- The back half of the weather cover round two cameras that tilt under an aircraft's nose.
- Datum: the ball's centre; x along the tilt axis, y backward.
- Front half: radius 117 mm, flat ends at x ±77, parted at y 0. Its joint face is a band 4 mm wide at y -0.4. A 1 mm gasket of solid EPDM rubber, squeezed to 0.8 mm, lies between.
- Tilt shafts: 50 mm across, out to x ±52. Each has an O-ring of 2 mm section at x ±49.5.
- Motor and encoder parts reach in from each side to x 56, within a radius of 35 mm.
- Fixing: M3 threads at x ±38 in the end of the camera plate, at y 93.
- Room: radius 120 mm, x ±78.
- Load: about 25 N of wind at 110 km/h.
- Rain and salt spray. Opened for camera service.
- 24 a year.

The shell carries almost no load but has to seal on three lines, the joint and both shafts, and at its two screw holes. Its side pockets would need a complicated mould, so I sinter it in PA12, then fill and paint it.

The wall is 2 mm. A pocket of 36.5 mm radius in each side ends at x 54.5 and clears the motor by 1.5 mm. At its floor a hub 8 mm long surrounds the shaft, with a 50.4 mm bore and a groove that squeezes the O-ring by a fifth.

At the joint a flange 4 mm wide and 2 mm thick matches the front half and stops 0.4 mm short of the centre plane, which leaves a gap of 0.8 mm. The screws can't squeeze the 1 mm gasket by a fifth to fit it: about 650 mm of rubber 4 mm wide, at 3 MPa, asks 650 x 4 x 0.2 x 3 = 1.6 kN, while the bosses meet the camera plate once the wall has bent by 0.1 mm, at about 15 N a screw. With the gasket the joint would leak, so I ask the gasket's designer to leave it out, and fill the gap with a bead of non-setting butyl sealant, which sticks to both halves without being clamped. It runs from one O-ring to the other, laid as a strip 3 mm wide and 1 mm thick. Pressed by hand to 0.8 mm it spreads to 3 x 1 / 0.8 = 3.75 mm, within the flange's 4 mm, so none squeezes out against the motor. It stays soft, so for camera service the shell is eased off backward and the bead renewed. A bead that cures would have to be cut, and in the side pockets the motor leaves no room for a blade. Two 10 mm bosses reach down to the camera plate. Their screw heads sit in deep counterbores at y 99, so the shell comes off from behind. Through the 3.4 mm holes under them rain could pass the plate's end into the ball, so each head is bedded in the same sealant, renewed with the bead.

The part in build123d (millimetres):

```python
"""Rear ball shell."""

import math
from build123d import *

TURRET_R = 117
DRUM_HALF = 77
BALL_WALL = 2
LENSES = {"day": (21, 26, 35), "thermal": (-21, 32, 42)}  # degrees above the line of sight, window's and bezel's radius
BENCH = (92, 186, 8)  # the plate that carries both cameras
SHELL_SCREW_X = 38
BALL_SEAL, SPLIT_GAP, SPLIT_FLANGE = (50, 2), 0.8, 4  # an O-ring on each trunnion; butyl sealant fills the gap between the shells' flanges
SIDE_WELL, SEAL_HUB = (36.5, 54.5), (25.2, 29, 46.5)  # the shells close round the motor: the well's radius and floor; the seal's seat: radii, inner face
BALL_LINES = (52, 1, 0.5)  # a panel line round the day lens: radius, width, depth
BALL_DIMPLES = (66, (-5, 15, 35))  # flush screw heads along the drum's edges: x, degrees above the line of sight


def sin(degrees):
    return math.sin(math.radians(degrees))


def cos(degrees):
    return math.cos(math.radians(degrees))


def block(x0, x1, y0, y1, z0, z1):
    return Solid.make_box(abs(x1 - x0), abs(y1 - y0), abs(z1 - z0), Plane((min(x0, x1), min(y0, y1), min(z0, z1))))


def rod(a, b, d):
    way = Vector(b) - Vector(a)
    return Solid.make_cylinder(d / 2, way.length, Plane(Vector(a), z_dir=way))


def aim(point, way):
    """A place at the point, with its z along the way."""
    return Location(Plane(Vector(point), z_dir=Vector(way)))


def peg(place, d, low, high):
    return place * rod((0, 0, low), (0, 0, high), d)


def cut(*tools):
    add(list(tools), mode=Mode.SUBTRACT)


def keep(tool):
    add(tool, mode=Mode.INTERSECT)


def circle_of(pcd, count, first=0):
    return [(pcd / 2 * cos(first + k * 360 / count), pcd / 2 * sin(first + k * 360 / count)) for k in range(count)]


SHELL_SCREWS = [(x, way) for way in (-1, 1) for x in (-SHELL_SCREW_X, SHELL_SCREW_X)]
SHELL_SEAT = BENCH[1] / 2 + 6  # where the screws' heads bear, bedded in the same sealant
SEAL_X = SEAL_HUB[2] + 3


def lens_place(name):
    """On the face of its bezel, whose rim stands 0.5 over the ball; z outward."""
    turn, _, bezel = LENSES[name]
    way = Vector(0, -cos(turn), sin(turn))
    return aim(way * (math.sqrt(TURRET_R ** 2 - bezel ** 2) + 0.5), way)


def ball_zone(r, x0, x1):
    return Plane.YZ * Solid.make_sphere(r) & block(x0, x1, -200, 200, -200, 200)


def ball_body(wall):
    """The ball with a well in each side for motor and encoder, less a wall."""
    (r, floor), (_, hub, inner) = SIDE_WELL, SEAL_HUB
    wells = [rod((way * (floor - wall), 0, 0), (way * 100, 0, 0), 2 * (r + wall)) for way in (1, -1)]
    hubs = [rod((way * inner, 0, 0), (way * 100, 0, 0), 2 * hub) for way in (1, -1) if wall]
    return ball_zone(TURRET_R - wall, wall - DRUM_HALF, DRUM_HALF - wall).cut(*wells, *hubs)


def seal_seats():
    """The trunnions' bores, each with the groove that squeezes its O-ring by a fifth."""
    r = BALL_SEAL[0] / 2 + 0.8 * BALL_SEAL[1]
    return [rod((-100, 0, 0), (100, 0, 0), 2 * SEAL_HUB[0])] + [rod((way * (SEAL_X - 1.4), 0, 0), (way * (SEAL_X + 1.4), 0, 0), 2 * r) for way in (1, -1)]


way = 1

with BuildPart() as part:
    add(ball_body(0))
    bosses = [rod((x, way * BENCH[1] / 2, 0), (x, way * TURRET_R, 0), 10) for x, _ in SHELL_SCREWS[:2]]
    flange = block(-200, 200, -2.4, 2.4, -200, 200) - ball_body(SPLIT_FLANGE)
    cut(ball_body(BALL_WALL).cut(flange, *bosses))
    keep(block(-200, 200, way * SPLIT_GAP / 2, way * 200, -200, 200))
    cut(*seal_seats())
    if way < 0:
        r, wide, deep = BALL_LINES
        line = peg(lens_place("day"), 2 * r + wide, -20, 5) - peg(lens_place("day"), 2 * r - wide, -20, 5)
        cut((line + Rot(-LENSES["thermal"][0] - 9, 0, 0) * block(-DRUM_HALF, DRUM_HALF, -200, 0, -wide / 2, wide / 2)) - ball_zone(TURRET_R - deep, -100, 100))
        x, turns = BALL_DIMPLES
        heads = [Rot(-turn, 0, 0) * Pos(side * x, -math.sqrt(TURRET_R ** 2 - x ** 2), 0) for turn in turns for side in (1, -1)]
        cut(*[peg(aim(head.position, head.position), 4, -deep, 1) for head in heads])
        add([peg(lens_place(name), 2 * bezel, -7, 0) for name, (_, _, bezel) in LENSES.items()])
        for name, (_, window, bezel) in LENSES.items():
            cut(peg(lens_place(name), 2 * bezel, 0, 10), peg(lens_place(name), 2 * window + 0.2, -4, 0), peg(lens_place(name), 2 * window - 5, -12, 0))
            cut(*[peg(lens_place(name) * Pos(*p), 3, -0.8, 1) for p in circle_of(window + bezel, 6)])
    for x, _ in SHELL_SCREWS[:2]:
        cut(rod((x, way * 80, 0), (x, way * TURRET_R, 0), 3.4), rod((x, way * SHELL_SEAT, 0), (x, way * TURRET_R, 0), 6.4))

result = part.part
```
